Turning a knob has to move a small slider up and down a brass rack of module 0.5, 20 degrees, 5 mm wide. This part is the toothed shaft between them. Its axis lies 4.5 mm from the rack's pitch line. Measured along that axis from the middle of the rack, with the knob side positive, the slider has a 6 mm reamed bore from 3.1 to 15 mm. On the other side is a 10.2 mm pocket, through which the shaft is put in, closed afterwards by a bush with a 6 mm bore from -8 to -16. The knob's 6 mm bore starts at 15.2 and is 22.3 deep, with a set screw at 34.2 and an M3 screw in the shaft's end. The slider needs a push of about 5 N. Reagents may drip on it. 60 a year.

A pitch radius of 4.5 mm at module 0.5 means 18 teeth, and a tip diameter of 10 mm that just passes the 10.2 mm pocket. One turn moves the slider 28 mm. The torque is only 5 N × 4.5 mm = 0.0225 N m.

Shaft and gear are one piece of 303 stainless, turned and then hobbed, so nothing can slip between them. The teeth are 6 mm wide over a 5 mm rack, and thinned for 0.06 mm of backlash.

The shaft is 5.96 mm in its 6 mm bores. The gear's front face and a 7.4 mm collar behind it hold it endwise, with 0.1 mm at each side. The collar is smaller than the 7.75 mm root circle, so the hob runs out over it.

The knob end has a flat 0.5 mm deep and 7 long for the set screw, and an M3 thread in its face.

The part in FreeCAD (millimetres):

```python
"""Pinion."""

import math
import FreeCAD as App
import Part
from FreeCAD import Vector

UP = Vector(0, 0, 1)
DOWN = Vector(0, 0, -1)
FLAT = 0.5
SLIDE_W = 30
MODULE = 0.5
PINION_TEETH = 18
PINION_W = 6
BACKLASH = 0.06
PITCH_R = MODULE * PINION_TEETH / 2
SHAFT_D, SHAFT_PLAY, SHAFT_L, SHAFT_FLAT_L, BUSH_L = 6, 0.04, 37.5, 7, 7
THREAD_D, THREAD_PITCH, THREAD_L = 3, 0.5, 5.5
LEAD_IN = 0.3


def turned(*outline):
    """A round piece from its half section, as (radius, z)."""
    points = [Vector(r, 0, z) for r, z in outline]
    face = Part.Face(Part.makePolygon(points + points[:1]))
    return face.revolve(Vector(0, 0, 0), UP, 360)


SHAFT_R, COLLAR_R, COLLAR_END = (SHAFT_D - SHAFT_PLAY) / 2, 3.7, BUSH_L - SLIDE_W / 2 + 0.1

pressure = math.radians(20)
base, root, tip = PITCH_R * math.cos(pressure), PITCH_R - 1.25 * MODULE, PITCH_R + MODULE
middle = (base + tip) / 2
step = 2 * math.pi / PINION_TEETH


def involute(a):
    return math.tan(a) - a


def half(r):
    return (math.pi * MODULE / 2 - BACKLASH) / (2 * PITCH_R) + involute(pressure) - involute(math.acos(min(base / r, 1)))


def polar(r, angle):
    return Vector(r * math.cos(angle), r * math.sin(angle), -PINION_W / 2)


edges = []
for a in (k * step for k in range(PINION_TEETH)):
    low = [polar(r, a - half(r)) for r in (base, middle, tip)]
    high = [polar(r, a + half(r)) for r in (tip, middle, base)]
    root_start, root_end = a + half(base), a + step - half(base)
    edges += [
        Part.LineSegment(polar(root, a - half(base)), low[0]).toShape(),
        Part.Arc(*low).toShape(),
        Part.Arc(low[2], polar(tip, a), high[0]).toShape(),
        Part.Arc(*high).toShape(),
        Part.LineSegment(high[2], polar(root, root_start)).toShape(),
        Part.Arc(polar(root, root_start), polar(root, a + step / 2), polar(root, root_end)).toShape(),
    ]
gear = Part.Face(Part.Wire(edges)).extrude(UP * PINION_W)

shaft = turned((0, -SLIDE_W / 2), (SHAFT_R - LEAD_IN, -SLIDE_W / 2), (SHAFT_R, LEAD_IN - SLIDE_W / 2), (SHAFT_R, COLLAR_END), (COLLAR_R, COLLAR_END), (COLLAR_R, 0),
               (SHAFT_R, 0), (SHAFT_R, SHAFT_L - LEAD_IN), (SHAFT_R - LEAD_IN, SHAFT_L), (0, SHAFT_L))
pinion = gear.fuse(shaft).removeSplitter()

flat = Part.makeBox(SHAFT_D, SHAFT_D / 2 + FLAT, SHAFT_FLAT_L,
                    Vector(-SHAFT_D / 2, SHAFT_D / 2 - FLAT, SHAFT_L - SHAFT_FLAT_L))
pinion = pinion.cut(flat)

# tapped blind hole in the end
end = Vector(0, 0, SHAFT_L)
pinion = pinion.cut(Part.makeCylinder((THREAD_D - THREAD_PITCH) / 2, THREAD_L + 3 * THREAD_PITCH, end, DOWN))
pinion = pinion.cut(Part.makeCylinder(THREAD_D / 2, THREAD_L, end, DOWN))

result = pinion.removeSplitter()
Part.show(result)
```
